A thin rain skirt hangs below the edge of a round plate. This small piece joins the two, at ten places round the plate. 250 a year.

Measured from the plate's axis and underside:

- The plate's rim has a radius of 258 mm. An M4 × 30 screw comes down through it in a 4.5 mm hole at radius 247.5 mm and reaches 6.2 mm below the underside.
- The skirt is 2 mm thick and must rest on the plate's rim. Its M4 × 8 countersunk screw points inwards, 6 mm below the underside.
- At one place, two round feet of 56 mm diameter stand either side, their centres 226 mm outward and 30.5 mm to each side of the lug's centre line. The same lug must fit there.
- Wind load on the skirt; rain and damp air.

Two threads at right angles are all the job needs, so this is a milled block, 16 × 12 × 12 mm, in aluminium 6061-T6.

- **Outer face:** it is drawn 0.1 mm inside the plate's rim, and 0.03 mm at its corners. The screw has more play than that in the plate's hole, 0.25 mm each way. So hold the lug square and push it inwards while its screw is tightened; then the skirt bears on the rim and not on the lug.
- **Width:** at 12 mm, the inner corners clear the two feet by 1.2 mm, or by 1.1 mm with the lug pushed fully inwards.
- **Upright thread:** M4 right through, so the 30 mm screw cannot bottom.
- **Skirt thread:** M4, 7.5 mm deep, at half height. Its drill runs on into the upright hole, which gives the tap room for chips. The 8 mm skirt screw ends at least 2.5 mm short of the upright one.
- **Mouth:** a small countersink keeps the thread's first turn from rising under the skirt.

Tumbling takes off the outer burrs, and nickel plating keeps out the damp. Tumbling does not reach the burr where the skirt drill breaks into the upright hole, so the upright thread is tapped after that drilling, and before the plating.

CAD program (CadQuery, mm):

```python
"""Shield lug.

The origin lies on the upright screw's axis, 247.5 mm from the plate's axis, at the plate's underside; x points outwards and z up.
"""

import cadquery as cq

PITCH = {2: 0.4, 2.5: 0.45, 3: 0.5, 4: 0.7, 5: 0.8, 8: 1.25}  # coarse threads
FINE = 1  # pitch of all larger threads
RING_D = 516
RING_Z = 293
SHIELD_GAP = 0.6
SEAM_Z = 305
LOWER_ROW = 17.7
SHIELD_M = 4
SHIELD_HOLE = 5
RIM_DEEP = 7.5
LUG_L, LUG_W, LUG_H, LUG_SCREW_R = 16, 12, 12, 247.5  # carries the skirt
LUG_FACE = RING_D / 2 - 0.1 - LUG_SCREW_R


def tap_drill(m):
    return round(m - PITCH.get(m, FINE), 2 if m < 3 else 1)


LOWER_SCREW_Z = SEAM_Z - SHIELD_GAP / 2 - LOWER_ROW

screw_face = cq.Workplane("YZ", origin=(LUG_FACE, 0, LOWER_SCREW_Z - RING_Z))

lug = (
    cq.Workplane("XY", origin=(LUG_FACE - LUG_L / 2, 0, -LUG_H))
    .box(LUG_L, LUG_W, LUG_H, centered=(True, True, False))
    .copyWorkplane(cq.Workplane("XY"))
    .hole(SHIELD_M)
    .copyWorkplane(screw_face)
    .hole(tap_drill(SHIELD_M), LUG_FACE)
    .copyWorkplane(screw_face)
    .cskHole(SHIELD_M, SHIELD_HOLE, 90, RIM_DEEP)
)

result = lug
```
